This is the upper part of a small table unit that holds a pump and a lithium cell. It closes the housing, carries the control board and backs a touch panel.

Datum: the unit's centre in plan, z from the table. The tub below ends at z 44.5, is 140 x 102 mm with 41 mm corner radii, and has a 2.2 mm wall. Its screw towers end at z 36.5, at (±50, ±31), for 2.9 mm screws from below that enter 7.3 mm. The board's top is at z 40, with 2.2 mm screws at (±39, -22) and (±20, 40) that enter 4.9 mm.

The panel stack is 135.6 x 97.6 x 1.5 mm and should end flush. A light unit, 70 x 44 mm, centred on (0, 6), rises to z 46.2. Touch springs, 6 mm across, reach the panel at (0, ±17 and ±34; -37.5), (±41.5, 26) and (±41.5, -7). Fingers press on the panel. Keep below z 50. We make 30,000 a year.

The frame sits over a lithium cell, so I use flame-retardant ABS, injection-moulded and parted at the seam with the tub.

A 2 mm deck spans the unit and backs the panel against finger pressure. It lies 1.5 mm below the rim, so the panel stack ends flush at z 48. The rim is 2 mm wide, which leaves 0.2 mm round the panel. The deck has a 71 x 45 mm window, 0.5 mm clear of the light unit on each side, and nine 7.6 mm holes for the springs.

Below the seam a lip 1.3 mm thick and 2.5 mm deep locates the frame inside the tub's wall with 0.25 mm of play.

Four 6 mm bosses come down to the towers, with 2.3 mm pilots 9 mm deep for the 7.3 mm of screw. Four 4.6 mm bosses end on the board, with 1.75 mm pilots 5.5 mm deep. All pilots stop 1 mm under the deck's top, so no screw can reach the panel.

CAD program (build123d, mm):

```python
"""Top frame."""

from build123d import *

UNIT_W = 140
UNIT_D = 102
UNIT_R = 41
UNIT_H = 48
WALL = 2.2
DRAFT = 1.5
RIM, PANEL_T, FILM_T, DECK_T, LIP_T, LIP_H = 2, 1, 0.25, 2, 1.3, 2.5
DECK_TOP = UNIT_H - PANEL_T - 2 * FILM_T
SEAM = DECK_TOP - DECK_T
BOARD_TOP = 40
BOARD_SCREWS = [(-39, -22), (39, -22), (-20, 40), (20, 40)]
CASE_SCREWS = [(x, y) for x in (-50, 50) for y in (-31, 31)]
TOWER_TOP = 36.5
KEYS = [(17 * k, -37.5) for k in range(-2, 3)] + [(x, y) for y in (26, -7) for x in (-41.5, 41.5)]
KEY_HOLE = 7.6
DISPLAY = (70, 44)
DISPLAY_Y = 6
LOW = (Align.CENTER, Align.CENTER, Align.MIN)


def unit_plan(inset):
    with BuildSketch() as sketch:
        RectangleRounded(UNIT_W - 2 * inset, UNIT_D - 2 * inset, UNIT_R - inset)
    return sketch.sketch


with BuildPart() as part:
    extrude(Pos(0, 0, SEAM) * unit_plan(0), UNIT_H - SEAM, taper=DRAFT)
    fillet(part.edges().group_by(Axis.Z)[-1], 1.2)
    extrude(Pos(0, 0, DECK_TOP) * unit_plan(RIM), RIM, mode=Mode.SUBTRACT)
    extrude(Pos(0, 0, SEAM) * (unit_plan(WALL + 0.25) - unit_plan(WALL + 0.25 + LIP_T)), -LIP_H)
    for spots, foot, boss, pilot in ((CASE_SCREWS, TOWER_TOP, 6, 2.3), (BOARD_SCREWS, BOARD_TOP, 4.6, 1.75)):
        with Locations(*[(x, y, foot) for x, y in spots]):
            Cone(boss / 2, boss / 2 + 0.12, SEAM - foot, align=LOW)
            Cone(pilot / 2, pilot / 2 - 0.09, DECK_TOP - 1 - foot, align=LOW, mode=Mode.SUBTRACT)
    with BuildSketch(Plane.XY.offset(SEAM)):
        with Locations((0, DISPLAY_Y)):
            RectangleRounded(DISPLAY[0] + 1, DISPLAY[1] + 1, 3)
        with Locations(*KEYS):
            Circle(KEY_HOLE / 2)
    extrude(amount=DECK_T, mode=Mode.SUBTRACT)

result = part.part
```
